- Carries the magnetic field of a two-pole induction rotor and holds its conductors.
- Shaft: steel seat 12.52 mm in diameter, 75 mm long, ending at a 15 mm shoulder.
- Stator: bore 27 mm, 75 mm long, 12 slots, fed at 400 Hz.
- Conductors: aluminium A380, poured under pressure through the core.
- Passes 0.34 N m to the shaft at up to 24,000 rpm.
- The outside is ground true once the core is on its shaft.
- 3,000 a year.

Alternating flux would heat solid iron, so the core is a stack of stamped 0.35 mm sheets, interlocked in the die. It is 75 mm long like the stator, and 26.5 mm across to leave 0.25 mm of air a side.

Sixteen closed slots take the aluminium. Each is a drop 4.7 mm deep, 3 mm wide outside and 2.2 mm inside, which leaves nearly parallel teeth of 1.4 mm. A 0.45 mm bridge closes each slot, so the metal cannot run out at the rim. A380 conducts poorly, hence the deep slots.

The stack twists by 22.5 degrees, one slot pitch, so that no bar passes a stator tooth all at once and the torque ripples less.

With two poles the flux crosses the middle. The steel shaft therefore serves as yoke, and only 1.85 mm of sheet is needed under the slots. The 12.5 mm bore grips the shaft by 0.02 mm.

The part in FreeCAD (millimetres):

```python
"""Rotor core."""

import math
import FreeCAD as App
import Part
from FreeCAD import Vector

CORE_L = 75
STATOR_ID = 27
AIR_GAP = 0.25
ROTOR_OD = STATOR_ID - 2 * AIR_GAP
ROTOR_ID = 12.5
BARS, BAR_TIP, BAR_ROOT = 16, (11.3, 3), (9.2, 2.2)  # place and diameter of each round end
SKEW = 360 / BARS


def rotor_bars():
    (tip, wide), (root, narrow) = BAR_TIP, BAR_ROOT
    lean = (wide - narrow) / 2 / (tip - root)
    outer, inner = [(r - lean * d / 2, math.sqrt(1 - lean ** 2) * d / 2) for r, d in (BAR_TIP, BAR_ROOT)]
    a, b = Vector(outer[0], outer[1], 0), Vector(outer[0], -outer[1], 0)
    c, d = Vector(inner[0], -inner[1], 0), Vector(inner[0], inner[1], 0)
    drop = Part.Wire([
        Part.Arc(a, Vector(tip + wide / 2, 0, 0), b).toShape(),
        Part.makeLine(b, c),
        Part.Arc(c, Vector(root - narrow / 2, 0, 0), d).toShape(),
        Part.makeLine(d, a),
    ])

    # Sweep straight up the axis, with a helix to set the twist
    axis = Part.Wire([Part.makeLine(Vector(0, 0, 0), Vector(0, 0, CORE_L))])
    helix = Part.Wire(Part.makeHelix(CORE_L * 360 / SKEW, CORE_L, 1).Edges)
    sweep = Part.BRepOffsetAPI.MakePipeShell(axis)
    sweep.setAuxiliarySpine(helix, True, 0)
    sweep.add(drop)
    sweep.build()
    sweep.makeSolid()
    bar = sweep.shape()
    return [bar.rotated(Vector(0, 0, 0), Vector(0, 0, 1), 360 * k / BARS) for k in range(BARS)]


# With two poles the shaft is part of the yoke.
core = Part.makeCylinder(ROTOR_OD / 2, CORE_L)
core = core.cut(Part.makeCylinder(ROTOR_ID / 2, CORE_L))
core = core.cut(rotor_bars())

result = core
Part.show(result)
```
